- A fixed axle for the driven wheel of a turning roll. It is pushed in from the rear with the wheel already in its bracket.
- Datum: the rear plate's outer face; forward positive.
- Rear plate: 0 to 12 mm, bore 50.02 mm. Front plate: 174 to 186 mm.
- Bearings with a 40 mm bore at 40 to 58 and 143 to 161 mm. An 85 mm spacer with a 40.3 mm bore lies between them.
- A cup fits over the front end: bore 40.02 mm from 161 to 189, then an 8 mm floor with a 13.5 mm hole. Pulled rearward, it must clamp the inner rings.
- A keeper plate, 8 mm thick, lies on the rear plate, its edge 19.4 mm above the axis. It must stop the axle from turning and sliding.
- Loads, acting in line: 8.3 kN at 49 mm and 14.9 kN at 152 mm.
- 150 a year.

Entry from the rear means that diameters may only shrink toward the front. The axle has a 49.98 mm head, 56 mm long, that fills the rear plate's bore and ends in a shoulder against the rear bearing. A 39.98 mm journal follows. Its last 4 mm taper to 36 mm, to find the spacer and the second bearing.

The front plate's reaction of 14.6 kN acts 28 mm from the front bearing, so bending is 14,600 × 28 / 6,283 = 65 MPa. C45 bears that easily. Both diameters are turned, then ground to g6.

The axle is 204 mm long and ends 1 mm short of the cup's floor, so a screw in its M12 end thread clamps the rings and not the axle's end. The thread is 28 mm deep.

Behind the rear plate, a slot 8.8 mm wide with its flat 19 mm from the axis takes the keeper.

CAD program (CadQuery, mm):

```python
"""Drive axle. z = 0 at the keeper's end."""

import cadquery as cq

FIT_UP = 0.4
PLATE_T, PLATE_GAP = 12, 162
PLATE_OUT = PLATE_GAP / 2 + PLATE_T
WHEEL_BEARING = dict(bore=40, outside=80, width=18, land=52)  # 6208-2RS C3
BEARING_IN = 25
BEARING_OUT = BEARING_IN + WHEEL_BEARING["width"]
AXLE_D, AXLE_TAP, AXLE_TAP_DEPTH = 39.98, 12, 28  # 40 g6
DRIVE_Y = 10
HUB_REACH = 35  # the driven hub runs on into the gear, so that its front bearing lies under the teeth
AXLE_SEAT = 49.98
AXLE_NOSE = 36
AXLE_LEAD = 4
CUP_DEPTH = 28
CUP_GAP = 1
KEEPER_T = 8
KEEPER_EDGE = 19
AXLE_STUB = 16


def half_section(*points):
    """The section of a turned piece, from (radius, z) corners."""
    return cq.Workplane("XZ").polyline(points).close()


AXLE_SHOULDER = AXLE_STUB + PLATE_OUT - DRIVE_Y - BEARING_OUT
DRIVE_AXLE_LENGTH = AXLE_SHOULDER + 2 * BEARING_OUT + HUB_REACH + CUP_DEPTH - CUP_GAP

seat, journal, end = AXLE_SEAT / 2, AXLE_D / 2, DRIVE_AXLE_LENGTH
keeper_slot = (
    cq.Workplane("XY", origin=(0, KEEPER_EDGE, AXLE_STUB - KEEPER_T - FIT_UP))
    .box(AXLE_SEAT, AXLE_SEAT, KEEPER_T + 2 * FIT_UP, centered=(True, False, False))
)
axle = (
    half_section((0, 0), (seat - 1, 0), (seat, 1), (seat, AXLE_SHOULDER - 2), (seat - 1, AXLE_SHOULDER), (journal, AXLE_SHOULDER),
                 (journal, end - AXLE_LEAD), (AXLE_NOSE / 2, end), (0, end))
    .revolve(360, (0, 0, 0), (0, 1, 0))
    .cut(keeper_slot)
    .faces(">Z").workplane(origin=(0, 0, end))
    .hole(AXLE_TAP, AXLE_TAP_DEPTH)
)

result = axle
```
